A one-tonne transport vehicle rolls on swivel castors, and this part carries a rear one under the welded steel chassis. Take the swivel axis as datum, and the castor's mounting face, 105 mm above the floor, as height zero. The castor's top plate is 86 mm square with M8 threads at ±32 mm each way, and its screws must go in from above. A round steel tub, 168 mm outside and 162 inside, ends at height zero and closes the wheel in against spray. An 8 mm chassis rib runs above from the front, 9 to 17 mm inboard of the axis, ends 40 mm behind it, and can be joined to the part. The castor pushes up with as much as 5.1 kN. The maker needs 1,200 a year.

The part must spread 5.1 kN from the castor's plate into the tub and the rib, and close the tub's top. A flat disc does both. It is laser cut from 8 mm S355, which welds to the steel around it.

The disc is 165 mm across, so its edge ends in the middle of the tub's 3 mm wall. That leaves a 1.5 mm ledge all round for a fillet weld, and the disc needs no machined step to sit on. The rib is welded along the top and stiffens the disc close to the swivel axis.

Four 9 mm holes at ±32 mm let M8 screws through from above. The inboard pair is centred 15 mm from the rib's near face, so a 13 mm screw head clears it by 8.5 mm. Nothing needs threading here, since the castor's own plate is tapped.

The part in build123d (millimetres):

```python
"""Castor seat."""

from build123d import *

SIDES = (1, -1)  # left, right
ENDS = (-1, 1)  # front, rear
CORNERS = [(side, end) for end in ENDS for side in SIDES]
CLEAR = {3: 3.4, 4: 4.5, 5: 5.5, 6: 6.6, 8: 9, 10: 11}


def grid(x, y):
    return [(side * x, end * y) for side, end in CORNERS]


PLATE_T = 8
CASTOR_BOLTS = grid(32, 32)
TUB_D = 168
TUB_WALL = 3

with BuildPart() as plate:
    with BuildSketch():
        Circle((TUB_D - TUB_WALL) / 2)
        with Locations(CASTOR_BOLTS):
            Circle(CLEAR[8] / 2, mode=Mode.SUBTRACT)
    extrude(amount=PLATE_T)

result = plate.part
```
